This shaft steers a carrier's wheel leg and carries its whole load. 240 a year.

Heights from the face where it meets the leg:
- Leg: round recess of 140 mm, 2 mm deep, eight M10 threads on a 110 mm circle.
- Lip seal for 75 mm: 43 to 53.
- Taper roller bearings 60 × 95 × 23: 55 to 78, and 117 to 140.
- Between them, a clamped gear with a 60 mm bore, 78 to 116, and a 1 mm shim. The gear drives through a 14 × 36 key to DIN 6885.
- Lock nut M60 × 2, 11 mm high, from 140.
- Encoder ring, bore 44 mm, 8 mm high, from 152.
- A slip ring 33.8 mm across passes through the middle.
- Loads: 4.8 kN along the axis, 2.1 kN sideways 1.01 m below the datum, 420 N m of torque.
- Mud and water reach the lower end.

Bending decides the material. At the lower bearing's shoulder the moment is 2.1 kN × 1.066 m = 2.24 kN m. A 60 mm shaft with a 34 mm bore has a section modulus of 19,000 mm³, so it sees 118 MPa. Quenched and tempered 42CrMo4 leaves room for fatigue at the shoulder and the keyseat, but only with a radius in the shoulder's inner corner. Left sharp, that corner, at 55 mm, could start a crack just where the moment peaks. So it has a 1 mm radius, which gives a notch factor of about 2.4 and a peak of about 280 MPa; the bearing's own 1.5 mm corner clears it.

All diameters step down from the flange, so bearing, gear, shim, second bearing, nut and ring go on from one end. The flange is 16 mm thick, with eight 11 mm holes. Its rim locates in the leg's recess. The 75 mm seal land ends in a shoulder that backs the lower bearing, and the nut clamps the whole stack against it.

Flange rim, seal land, bearing seats and thread are turned in one chucking, so they run true to each other. The holes and the keyseat are milled afterwards. Nickel plating protects the wet end.

The model, in CadQuery:

```python
"""Steering shaft. Hollow, for the slip ring; M60 x 2 for the lock nut. The face that meets the leg is at z = 758."""

import cadquery as cq

TAPER = (60, 95, 23)  # taper roller bearing 32012
SHOULDER_R = 1  # in the inner corner under the lower bearing, whose own corner is 1.5
TAPER_LOW = 813
TAPER_HIGH = 875
SHIM = (60, 67, 1)
SEAL = (75, 100, 10)
SHAFT_FLANGE, SHAFT_FLANGE_T, SHAFT_PCD, SHAFT_BORE, SHAFT_TIP = 140, 16, 110, 34, 44
NUT_T = 11
RING_T = 8
YOKE_TOP = 760
SPIGOT = 2
CLEAR = {3: 3.4, 4: 4.5, 5: 5.5, 6: 6.6, 8: 9, 10: 11, 12: 13.5}
KEY_DEPTH = {3: 1.8, 5: 3, 8: 4, 14: 5.5}
PILOT_PLAY = 0.02
UP = (0, 0, 1)


def revolved(profile):
    """Turns a profile of (radius, z) about z."""
    return cq.Workplane("XZ").polyline(profile).close().revolve(360, (0, 0, 0), (0, 1, 0))


def keyseat(shaft_d, width, z, length):
    """A seat on the +x side for a round-ended key to DIN 6885 A."""
    floor = cq.Plane(origin=(shaft_d / 2 - KEY_DEPTH[width], 0, z), xDir=UP, normal=(1, 0, 0))
    return cq.Workplane(floor).slot2D(length, width).extrude(KEY_DEPTH[width] + 1)


LID_BOSS = TAPER_HIGH + TAPER[2]
SHAFT_LOW = YOKE_TOP - SPIGOT
THREAD_TOP = LID_BOSS + NUT_T + 1
SHAFT_KEY = (14, 36)
GEAR_HUB_TOP = TAPER_HIGH - SHIM[2]
SHAFT_KEY_Z = GEAR_HUB_TOP - SHAFT_KEY[1] / 2 - 0.2  # it goes in over the lower bearing's cage


def shaft_profile():
    bore, flange, land, seat, tip, top = SHAFT_BORE / 2, SHAFT_FLANGE / 2 - PILOT_PLAY, SEAL[0] / 2, TAPER[0] / 2 + 0.005, SHAFT_TIP / 2 - 0.02, THREAD_TOP + RING_T + 1
    deck, thread = SHAFT_LOW + SHAFT_FLANGE_T, TAPER[0] / 2
    return [(bore + 2, SHAFT_LOW), (flange - 0.5, SHAFT_LOW), (flange, SHAFT_LOW + 0.5), (flange, deck - 0.5), (flange - 0.5, deck), (land + 2, deck), (land, deck + 2),
            (land, TAPER_LOW - 2), (land - 1, TAPER_LOW), (seat, TAPER_LOW), (seat, LID_BOSS - 3), (thread - 1.5, LID_BOSS - 3), (thread - 1.5, LID_BOSS + 1), (thread, LID_BOSS + 1),
            (thread, THREAD_TOP - 1.5), (thread - 1.5, THREAD_TOP), (tip, THREAD_TOP), (tip, top - 0.5), (tip - 0.5, top), (bore + 2, top), (bore, top - 2), (bore, SHAFT_LOW + 2)]


shaft = (
    revolved(shaft_profile())
    .edges("%CIRCLE")
    .filter(lambda e: abs(e.Center().z - TAPER_LOW) < 0.1 and e.radius() < TAPER[0] / 2 + 1)
    .fillet(SHOULDER_R)  # bending peaks here
)

flange_holes = (
    cq.Workplane("XY", origin=(0, 0, SHAFT_LOW))
    .polarArray(SHAFT_PCD / 2, 22.5, 360, 8)
    .circle(CLEAR[10] / 2)
    .extrude(SHAFT_FLANGE_T)
)
shaft = shaft.cut(flange_holes)
shaft = shaft.cut(keyseat(TAPER[0], SHAFT_KEY[0], SHAFT_KEY_Z, SHAFT_KEY[1]))

result = shaft
```
